Once the coils are in a motor's stator, something has to keep their wires from springing out of the slots into the rotor, and insulate them from the tooth tips.

The slots run straight through a core 100 mm long. Just under the tooth tips a slot is 4.5 mm wide, and its flanks open outward by 5 degrees each. The mouth toward the rotor is 2.5 mm wide. A 0.25 mm insulating liner covers the flanks right up to the tips and stands out 3 mm at both ends of the core. Everything is dipped in varnish and baked afterwards. The part goes in endwise along with the coil, and takes as little room from the copper as it can. With 36 slots a motor, we need 108,000 a year.

A flat strip could leave a gap at its edges for a wire to slip through. This wedge is therefore a U, whose web shuts the mouth and whose legs run 3.5 mm down inside the liner.

Polyester film of 0.35 mm is cut on a steel-rule die and formed hot, which suits 108,000 small pieces. Inside the liner the slot is 4.0 mm wide, so the web overlaps the 2.5 mm mouth by 0.75 mm a side and can't pass through it. The legs follow the 5 degree flanks, so the wires press them against the liner. The folds have an outer radius of 0.7 mm.

At 106 mm it is as long as the liner and covers the wires where they leave the core. The varnish fixes it.

CAD program (FreeCAD, mm):

```python
"""Slot wedge. A U that shuts the slot's mouth and laps the liner on both flanks."""

import math
import FreeCAD as App
import Part
from FreeCAD import Vector

CORE_LONG = 100
SLOTS = 36
SLOT_TOP = 48.4
SLOT_ROUND_AT = 59.4
SLOT_ROUND = 3.2
SLOT_PITCH = 360 / SLOTS
SLOT_FLANK = SLOT_PITCH / 2  # so that the teeth have parallel sides
LINER, LINER_CUFF = 0.25, 3
WEDGE, WEDGE_LAP, WEDGE_FOLD = 0.35, 3.5, 0.7  # its legs lie so far down inside the liner; the outer radius of their folds


def rise(run, angle):
    return run * math.tan(math.radians(angle))


def slot_half(x, inset=0):
    """Half the slot's width at the radius x, or that of what lies inset within it."""
    return (SLOT_ROUND - inset) / math.cos(math.radians(SLOT_FLANK)) + rise(x - SLOT_ROUND_AT, SLOT_FLANK)


def wedge_form(inset, end):
    """What a slot wedge's outside encloses, or what lies inset within it, out to the radius end."""
    start = SLOT_TOP + inset
    near = slot_half(start, LINER + inset)
    far = slot_half(end, LINER + inset)
    z = -(CORE_LONG / 2 + LINER_CUFF)
    outline = Part.makePolygon([
        Vector(start, -near, z),
        Vector(end, -far, z),
        Vector(end, far, z),
        Vector(start, near, z),
        Vector(start, -near, z),
    ])
    form = Part.Face(outline).extrude(Vector(0, 0, CORE_LONG + 2 * LINER_CUFF))
    folds = [e for e in form.Edges if e.Length > CORE_LONG and e.CenterOfMass.x < start + 0.01]
    return form.makeFillet(WEDGE_FOLD - inset, folds)


wedge = wedge_form(0, SLOT_TOP + WEDGE_LAP).cut(wedge_form(WEDGE, SLOT_ROUND_AT))

result = wedge
Part.show(result)
```
